Where a flat three-core lead, 3.7 × 1.2 mm, leaves a servo's case, it needs protection from the edge of the wall, and the opening has to be closed against dust and fuel residue. The opening is a notch 5.4 mm wide and 2.4 mm high in a 1.1 mm wall; its open lower side is closed by a cover whose joint lies level with the notch's foot. Inside, nothing may reach below that joint. Outside, the servo is tilted lead first through a tray, so nothing there may stand higher than 3 mm above the joint or more than 6 mm from the wall. The lead flexes with engine vibration. Plan for 50,000 a year.

Closing the notch and letting the lead flex both ask for rubber, and nitrile stands fuel residue. It is pressed in a mould round a flat pin that forms the lead's slot.

The neck is 5.8 × 2.8 mm, 0.4 mm larger than the notch each way, so the cover squeezes it shut as it closes. The slot is 0.1 mm smaller than the lead in both directions and grips it lightly. A hard pull would still reach the solder joints.

A flange on either side of the wall keeps the piece in place. The inner one extends upward and sideways, to stay above the joint. The outer one extends downward and sideways and ends level with the neck's top, so the tray's edge can pass over it.

Outside, a 4 mm tail tapers from 6.4 to 5.2 mm wide and spreads the lead's bend beyond the wall. With the flange it stands out 5 mm.

The part in build123d (millimetres):

```python
"""Strain relief. Unsqueezed, along y, with its origin on the lead at the outer face of the case."""

from build123d import *

WALL = 1.1
CORE_D, CORE_PITCH = 1.2, 1.25  # the lead's three cores
NECK_W, NECK_H, RELIEF_FLANGE, RELIEF_FLANGE_T, RELIEF_TAIL = 5.8, 2.8, 0.8, 1, 4  # strain relief
LEAD_GRIP = 0.1
LEAD_SLOT_W, LEAD_SLOT_H = 2 * CORE_PITCH + CORE_D - LEAD_GRIP, CORE_D - LEAD_GRIP

flange_w = NECK_W + 2 * RELIEF_FLANGE
with BuildPart() as relief:
    with BuildSketch(Plane.XZ):
        RectangleRounded(NECK_W, NECK_H, 0.3)
    extrude(amount=WALL + 0.05)
    with BuildSketch(Plane.XZ.offset(WALL + 0.05)):
        with Locations((0, RELIEF_FLANGE / 2)):
            RectangleRounded(flange_w, NECK_H + RELIEF_FLANGE, 0.5)
    extrude(amount=RELIEF_FLANGE_T)
    with BuildSketch(Plane.XZ):  # no higher than the neck, so that the tray's edge passes over it
        with Locations((0, -RELIEF_FLANGE / 2)):
            RectangleRounded(flange_w, NECK_H + RELIEF_FLANGE, 0.5)
    extrude(amount=-RELIEF_FLANGE_T)
    for y, width, height in ((RELIEF_FLANGE_T, NECK_W + 0.6, NECK_H - 0.05), (RELIEF_FLANGE_T + RELIEF_TAIL, NECK_W - 0.6, NECK_H - 0.1)):
        with BuildSketch(Plane.XZ.offset(-y)):
            RectangleRounded(width, height, 1)
    loft()
    with BuildSketch(Plane.XZ):
        SlotOverall(LEAD_SLOT_W, LEAD_SLOT_H)
    extrude(amount=2 * RELIEF_TAIL, both=True, mode=Mode.SUBTRACT)

result = relief.part
```
